A rotary switch needs a snap element between its handle stem and its cam. Two spring-loaded sliders, above and below the axis, must hold it at both ends of a 68° turn and throw it over a crest. Sizes in mm; depths from the outer face of a 2 mm door. Doors run from 1 to 4 mm, and all the parts below but the stem move with the inner face.

- Crest 43.5° from off, 24.5° from on.
- Slider noses: 1.2 radius, PA6. Nose centre at 9.2 from the axis at off and at most 12.7 at the crest; 36 N rising by 7 N/mm.
- Sliders lie between depths 4 and 12.6; their guides begin at radius 12.0.
- Front bearing: bore 14.2, depth 1.1 to 4, with slots for two stop lugs 4.2 wide, to radius 9.9.
- Cam: the same bore and lug width, depth 12.8 to 15.
- Stem: 11 diameter with flats 7 apart, upright at off, ending at 12; needs 22° of free play, which at off lies toward on.
- Index wheel's hub: 11.2 diameter, from depth 13.3.
- A welded contact can put 4.5 N m through it.
- 50,000 cycles, greased; 200,000 pieces a year.

Sliding under 60 N for 50,000 cycles points to acetal, which runs well against PA6. Moulding forms the lobes, bearings and socket together. The mould parts at the lobes' front face, so no seam crosses a flank.

Two pointed lobes reach radius 11.5, just inside the guides. The flank used from off is long and gentle and lifts the sliders 3.5 mm in 43.5°. The other is short and steep, 3.0 mm in 24.5°. A crest radius of 0.8 mm keeps the balance point narrow.

Journals of radius 7 run in the front bearing and in the cam, each with two lugs to radius 9.7. The front pair stops the rotor and the rear pair drives the cam. The socket has the shape of a bow tie: its faces let the stem's flats swing through 22° before they drive. Behind it, a round bore runs on the index wheel's hub.

Against a weld each rear lug takes 4.5/(2 x 0.0084) = 268 N on about 4.6 mm², or 58 MPa. Acetal yields near 65, and 5.4 N m would give 70, so a slight set is possible.

The part in build123d (millimetres):

```python
"""Detent rotor."""

from math import cos, radians, sin
from build123d import *

DRAFT = 0.5
DOOR = 2  # sheet of 1 to 4 between gasket and front housing
PLAY = 22  # free play of the stem in the rotor, through which the detent throws it ahead of the hand
CREST = 43.5  # the detent's crest lies nearer to on, so that a welded contact stops the handle well short of a padlock
STEM_D = 11
STEM_FLATS = 7
CASE_FLOOR = 4
SEAM = 12.6
SPIGOT_H = 0.9
ON_FLANK, OFF_FLANK, CREST_R, WAIST_R = (7, 60, 10.2), (4.6, 35, 8.2), 0.8, 7.8
HUB_R, LUG_W, LUG_R, SOCKET_END = 7, 4.2, 9.7, 13.1
ROTOR_OFF = 90 - CREST  # the lobes' angle at off
DISC_END = 15


def level(z):
    return Plane.XY.offset(z)


def polar(r, angle):
    return r * cos(radians(angle)), r * sin(radians(angle))


FROM_BASE = (Align.CENTER, Align.CENTER, Align.MIN)


def lobe(lower, upper):
    """A pointed lobe along x, between two flanks."""
    with BuildSketch() as outline:
        for (offset, angle, radius), side, mode in ((lower, 1, Mode.ADD), (upper, -1, Mode.INTERSECT)):
            with Locations(polar(offset, side * angle)):
                Circle(radius, mode=mode)
    return outline.sketch


face = DOOR - SPIGOT_H + 0.1
with BuildPart() as rotor:
    with BuildSketch(level(CASE_FLOOR)) as lobes:
        with PolarLocations(0, 2):
            add(lobe(ON_FLANK, OFF_FLANK))
        Circle(WAIST_R)
        fillet(lobes.vertices(), CREST_R)
    extrude(amount=SEAM - CASE_FLOOR, taper=DRAFT)
    with BuildSketch(level(face)):  # both journals have two solid lugs: stops in front, the cam's dogs behind
        Rectangle(2 * LUG_R + 1, LUG_W)
        Circle(LUG_R, mode=Mode.INTERSECT)
        Circle(HUB_R)
    extrude(amount=DISC_END - face)
    chamfer(rotor.edges().group_by(Axis.Z)[-1], 0.4)
    with BuildSketch(level(face)):  # the stem's flats swing freely between these faces; clearance gives the last of the play
        for side in (1, -1):
            Rectangle(STEM_FLATS + 0.25, 2 * STEM_D, rotation=PLAY / 2 - ROTOR_OFF + side * (PLAY / 2 - 0.7))
        Circle(STEM_D / 2 + 0.2, mode=Mode.INTERSECT)
    extrude(amount=SOCKET_END - face, taper=DRAFT, mode=Mode.SUBTRACT)
    with Locations((0, 0, SOCKET_END)):  # runs on the index wheel's hub
        Cylinder(STEM_D / 2 + 0.2, DISC_END - SOCKET_END, align=FROM_BASE, mode=Mode.SUBTRACT)

result = rotor.part
```
